Inside a pool robot a motor at 2,800 rpm, turning anticlockwise seen from above, has to lift at least 15 m³ of water an hour through a round throat; this part does the lifting. The shaft is 8 mm thick up to a shoulder, our datum. From there it is 7 mm, with two flats 5 mm across, and it ends 14.5 mm higher with an M3 thread. The throat's radius is 40.5 mm near the datum and 40.25 mm where a finger guard starts, 24 mm up. A seal housing ends 7.5 mm below the datum. The motor gives 0.25 N m rated and 0.5 N m at its peak, for instance when a twig jams. The water is filtered but chlorinated. Plan for 10,000 a year.

Three blades with a lead of 28 mm sweep the ring between a 13 mm hub and a radius of 39 mm, or 4,650 mm². Without slip that is 28 mm x 2,800 a minute x 4,650 mm² = 21.9 m³/h, so 15 m³/h needs 68% of it; a flow test must confirm that. The tips clear the throat by 1.3 to 1.5 mm.

Each blade spans 96 degrees, so the three don't overlap, and a mould in two halves can part between them without slides. Glass-filled PP keeps the 2.2 mm blades stiff and doesn't mind the water.

The hub's bore has two flats 14 mm long. If they touched the shaft's all the way, the edges would press with about 9 MPa at 0.5 N m. With draft over their whole length they don't: 0.6 degrees widens the play on each from 0.02 mm at the top to 0.17 mm at the mouth, so only the top end bears. On 2 mm that is 9 MPa x 14 / 2 = 63 MPa, too near this plastic's strength. So the top 7 mm of the flats are parallel, with draft only below; then it is 9 MPa x 14 / 7 = 18 MPa, which this plastic bears. The mould's core is polished lengthwise there, so that the hub slides off it. An M3 screw clamps the hub's 2.5 mm roof on the end of the shaft, and the hub stays 0.5 mm clear of the shoulder, so that only one face sets its height.

The part in CadQuery (millimetres):

```python
"""Propeller."""

import math
import cadquery as cq

WALL = 2.5
DRAFT = 0.6  # degrees, on bosses, ribs and bores
CLEAR = {2.9: 3.2, 3: 3.4, 3.5: 3.9, 4: 4.5, 4.2: 4.6, 6: 6.4}
SHUT_OFF = 5  # degrees, where a mould shuts steel on steel
SLIDE_PLAY = 0.15
MOTOR_SHAFT_D = 8
PROP_H = 19
PROP_R = 39
PROP_HUB = 6.5
PROP_LEAD = 28
PROP_SEAT = 7
PROP_FLAT = 2.5
BLADES = 3
BLADE_ARC = 96
PROP_SHOULDER, PROP_PLAY = 2.5, 0.04
PROP_GRIP = 7  # the top of the flats, which has no draft, so that it bears on the shaft all along
UP, DOWN = cq.Vector(0, 0, 1), cq.Vector(0, 0, -1)


def slope(angle):
    return math.tan(math.radians(angle))


def polar(r, angle):
    return r * math.cos(math.radians(angle)), r * math.sin(math.radians(angle))


def peg(at, way, d, length, draft):
    """A round boss or core pin: d across where it starts, and narrower along its way."""
    if not draft:
        return cq.Solid.makeCylinder(d / 2, length, cq.Vector(at), way)
    return cq.Solid.makeCone(d / 2, d / 2 - length * slope(draft), length, cq.Vector(at), way)


def two_flats(d, flat, low, high, draft=0):
    """A shaft, or the bore for it, with two flats, each that far from its axis; a moulded bore widens downward."""
    height = high - low
    more = height * slope(draft)
    flats = (
        cq.Workplane("XY", origin=(0, 0, low))
        .rect(2 * (flat + more), 2 * (d + more))
        .workplane(offset=height)
        .rect(2 * flat, 2 * d)
        .loft(ruled=True)
    )
    return cq.Workplane(obj=peg((0, 0, high), DOWN, d, height, -draft)).intersect(flats)


def helicoid(low, high, inner, outer, arc, lean=0):
    """The solid between two heights on the screw surface of one blade. With lean, its ends and its rim spread toward its underside."""
    sections, spread = [], (high - low) * slope(lean)
    for k in range(9):
        turn = arc * (k / 8 - 0.5)
        z = PROP_H / 2 - PROP_LEAD * turn / 360
        aside = cq.Vector(*polar(spread * (k / 4 - 1), turn + 90), 0)
        under = [cq.Vector(*polar(r, turn), z + low) + aside for r in (inner, outer + spread)]
        over = [cq.Vector(*polar(r, turn), z + high) for r in (outer, inner)]
        sections.append(cq.Wire.makePolygon(under + over, close=True))
    return cq.Workplane(obj=cq.Solid.makeLoft(sections))


def make_propeller():
    """For at least 15 m3/h at 2800 rpm, which a flow test must confirm. z = 0 is the hub's underside, 2 mm below the shaft's shoulder. Two long flats drive it; its screw clamps the roof of the hub on the end of the shaft."""
    petal = (
        cq.Workplane("XY")
        .lineTo(*polar(PROP_R, -BLADE_ARC / 2))
        .threePointArc((PROP_R, 0), polar(PROP_R, BLADE_ARC / 2))
        .close()
        .extrude(PROP_H)
        .edges("|Z and (>Y or <Y)")
        .fillet(8)
    )
    blade = helicoid(-1.1, 1.1, PROP_HUB - 2, PROP_R + 1, BLADE_ARC + 6).intersect(petal)
    root = helicoid(-15, 0, PROP_HUB - 2, PROP_R, BLADE_ARC, SHUT_OFF).intersect(
        cq.Workplane(obj=peg((0, 0, 0), UP, 2 * PROP_HUB + 0.2, PROP_H, -1))
    )  # under a blade the hub is drafted the other way
    blades = cq.Workplane("XY").newObject(
        [
            solid.val().rotate(cq.Vector(0, 0, 0), UP, k * 360 / BLADES)
            for solid in (blade, root)
            for k in range(BLADES)
        ]
    )
    grip_end = PROP_H - WALL - PROP_GRIP
    return (
        cq.Workplane(obj=peg((0, 0, 0), UP, 2 * PROP_HUB, PROP_H, 1))
        .edges(">Z")
        .chamfer(1)
        .union(blades)
        .cut(cq.Workplane(obj=peg((0, 0, PROP_SHOULDER), DOWN, MOTOR_SHAFT_D + SLIDE_PLAY, PROP_SHOULDER, -0.8)))
        .cut(two_flats(PROP_SEAT + PROP_PLAY, PROP_FLAT + PROP_PLAY / 2, PROP_SHOULDER, grip_end, DRAFT))
        .cut(two_flats(PROP_SEAT + PROP_PLAY, PROP_FLAT + PROP_PLAY / 2, grip_end, PROP_H - WALL))
        .cut(cq.Workplane("XY").circle(CLEAR[3] / 2).extrude(PROP_H))
    )


result = make_propeller()
```
